The ring between shaft and magnets in a servo motor's rotor. It carries the magnets and leads their flux from pole to pole.

- Shaft: ground seat, 21.03 mm across, with a shoulder at its front end. The ring is pushed on from the rear and must not slip at 3.61 Nm.
- Magnets: eight, evenly spaced, 25.4 mm long, glued on. Their hollow inner faces lie 16.05 mm from the axis.
- The flat sides of neighbouring magnets are parallel and 1.7 mm apart.
- The magnets must sit at an even pitch without a separate jig.
- Each magnet sends up to 0.3 mWb through the ring, half of it to each neighbour.
- Speed is up to 5000 rpm.
- Yearly need: 12,000.

The section is constant from end to end and has to be magnetic, so the ring is pressed and sintered in steel. The magnet seats need no machining; only the bore and its lead-ins are ground.

The outside is 32 mm, which leaves 0.05 mm under each magnet for adhesive. Eight ribs, 1.6 mm wide and 0.8 mm high, stand between the magnets with 0.05 mm on each side. They set the pitch, and they come free with the pressing tool.

With a 21 mm bore the wall is 5.5 mm. Half a magnet's flux through 5.5 × 25.4 mm is 0.15 mWb / 140 mm² = 1.1 T, below saturation.

The bore is 0.03 mm smaller than the shaft's seat. At roughly 50 MPa of contact pressure and a friction of 0.1, this slips only near 80 Nm, so no key is needed. A 0.3 mm lead-in at each end starts the press.

The part in CadQuery (millimetres):

```python
"""Rotor core."""

import cadquery as cq

CORE_SEAT_D = 21
MAGNET_LENGTH = 25.4
POLES = 8
CORE_D = 32
CORE_RIB_W = 1.6
CORE_RIB_H = 0.8


def core_blank(length):
    """Ribs between the magnet seats set the poles' pitch."""
    ribs = (
        cq.Workplane("XY")
        .polarArray(CORE_D / 2, 180 / POLES, 360, POLES)
        .rect(2 * CORE_RIB_H, CORE_RIB_W)
        .extrude(length)
    )
    return cq.Workplane("XY").circle(CORE_D / 2).extrude(length).union(ribs)


def press_bore(d, length):
    """Corners of a press-fit bore with a lead-in at each end."""
    r, edge = d / 2, 0.3
    return [(r + edge, 0), (r, edge), (r, length - edge), (r + edge, length)]


bore = (
    cq.Workplane("XZ")
    .polyline([(0, 0), *press_bore(CORE_SEAT_D, MAGNET_LENGTH), (0, MAGNET_LENGTH)])
    .close()
    .revolve(360, (0, 0, 0), (0, 1, 0))
)

result = core_blank(MAGNET_LENGTH).cut(bore)
```
